Keeps grease in, and dirt out of, a bevel gear pair in a robot's steering unit. Datum: the steering axis and the housing's top face, in mm.

- Housing top: 88 across, with wings to ±53 wide and ±26 long, and an upright wall 42 behind the axis, 41 high. M4 threads at (±47, 11) and (±33, -35).
- A 30 mm spindle turns through the middle. A 36 mm magnet ring on it starts 6 above the face.
- The pinion's axis lies 11 above the face and points at the wall. Its teeth reach 21.8 from that axis, starting 27 behind the spindle's axis.
- Angle sensor board: two M3 screws, 28.5 to one side of the axis and 23 apart. Left and right units need it on opposite sides.
- The deck is 42 above the face.
- No outside load; 800 a year.

A flat lid would cut through the pinion, so a hood rises over it. The hood is 54 mm wide and 37 mm high with 2.5 mm walls. Inside, that leaves 2.7 mm beside the teeth and 1.7 mm above them, and outside 5 mm to the deck. The hood is open at the back, where the housing's wall closes it with a 0.2 mm gap; grease doesn't run through that.

The lid itself is 5 mm thick, 1 mm under the magnet ring. It follows the housing's outline. Its 31 mm hole leaves 0.5 mm round the spindle.

Threads for the sensor board are cut on both sides, so one lid serves left and right units and the run stays at 800. Left open, the two threads that a unit doesn't use would be 3 mm holes right above the gears that let dirt in. So each is shut with an M3 x 4 set screw and thread lock, two a lid and 1600 a year. They go in before the lid is fitted, flush with its top, and end 1 mm short of its underside, clear of the teeth below. The lid is milled from 6061: the hollow, outline and holes from below, then the top and hood. Aluminium also holds the M3 threads directly and doesn't disturb the magnet's field.

The part in FreeCAD (millimetres):

```python
"""Steering lid. Shuts the greased gears in, with a hood over the pinion, and carries the angle sensor on either side."""

import math

import FreeCAD as App
import Part
from FreeCAD import Vector

CLEAR = {3: 3.4, 4: 4.5, 5: 5.5, 6: 6.6, 8: 9}
HOUSING_R, HOUSING_WING, UPRIGHT_W, UPRIGHT_V = 44, (53, 26), 40, (-58, -42)
LID_T, LID_HOLE_D = 5, 31
HOOD, HOOD_WALL = (54, 20, 37), 2.5  # over the pinion: width, length, height
SENSOR_HOLE = (11.5, 6)
SENSOR_R = 22.5


def both_sides(half):
    """A whole outline from its half on the +x side."""
    return half + [(-p[0], *p[1:]) for p in reversed(half)]


def four(x, y):
    return [(a * x, b * y) for a in (-1, 1) for b in (-1, 1)]


def outline(points):
    """A face through corners (x, y) or (x, y, radius)."""
    corners = [Vector(p[0], p[1], 0) for p in points]
    arcs = []
    for i, (x, y, *r) in enumerate(points):
        corner = corners[i]
        if r and r[0]:
            before = (corners[i - 1] - corner).normalize()
            after = (corners[(i + 1) % len(corners)] - corner).normalize()
            half_angle = before.getAngle(after) / 2
            reach = r[0] / math.tan(half_angle)
            middle = (before + after).normalize() * (r[0] / math.sin(half_angle) - r[0])
            arcs.append((corner + before * reach, corner + middle, corner + after * reach))
        else:
            arcs.append((corner,))
    edges = []
    for i, arc in enumerate(arcs):
        if len(arc) == 3:
            edges.append(Part.Arc(*arc).toShape())
        edges.append(Part.LineSegment(arc[-1], arcs[(i + 1) % len(arcs)][0]).toShape())
    return Part.Face(Part.Wire(edges))


LID_SCREWS = both_sides([(47, 11), (33, -35)])


def housing_plate(thickness):
    """A ring with a wing for the screws on each side, and the foot of the upright."""
    (wing_u, wing_v), hollow = HOUSING_WING, 12
    wings = outline(both_sides([(wing_u, wing_v, 6), (wing_u, -wing_v, 6), (UPRIGHT_W, -wing_v - 10, hollow), (UPRIGHT_W, UPRIGHT_V[0])]))
    plate = wings.extrude(Vector(0, 0, thickness))
    plate = plate.fuse(Part.makeCylinder(HOUSING_R, thickness)).removeSplitter()
    corners = [
        e for e in plate.Edges
        if abs(e.CenterOfMass.z - thickness / 2) < 0.01
        and abs(e.CenterOfMass.y - wing_v) < 0.01
        and abs(e.CenterOfMass.x) < HOUSING_R
    ]
    return plate.makeFillet(hollow, corners)


LID_SENSOR_HOLES = four(SENSOR_R + SENSOR_HOLE[1], SENSOR_HOLE[0])  # M3 threads; set screws M3 x 4 shut the two that a unit doesn't use
LID_BACK, HOOD_FRONT = UPRIGHT_V[1] + 0.2, UPRIGHT_V[1] + HOOD[1]


def lid_plate():
    size = 3 * HOUSING_R
    return housing_plate(LID_T).common(Part.makeBox(size, size, LID_T, Vector(-size / 2, LID_BACK, 0)))


def hood_outline(inset, back=LID_BACK):
    half = HOOD[0] / 2 - inset
    return outline(both_sides([(half, HOOD_FRONT - inset, 8 - inset), (half, back)]))


lid = lid_plate()
lid = lid.fuse(hood_outline(0).extrude(Vector(0, 0, HOOD[2]))).removeSplitter()
lid = lid.cut(hood_outline(HOOD_WALL, LID_BACK - 1).extrude(Vector(0, 0, HOOD[2] - HOOD_WALL)))
for places, d in (([(0, 0)], LID_HOLE_D), (LID_SCREWS, CLEAR[4]), (LID_SENSOR_HOLES, 3)):
    for x, y in places:
        lid = lid.cut(Part.makeCylinder(d / 2, LID_T + 2, Vector(x, y, -1)))

result = lid.removeSplitter()
Part.show(result)
```
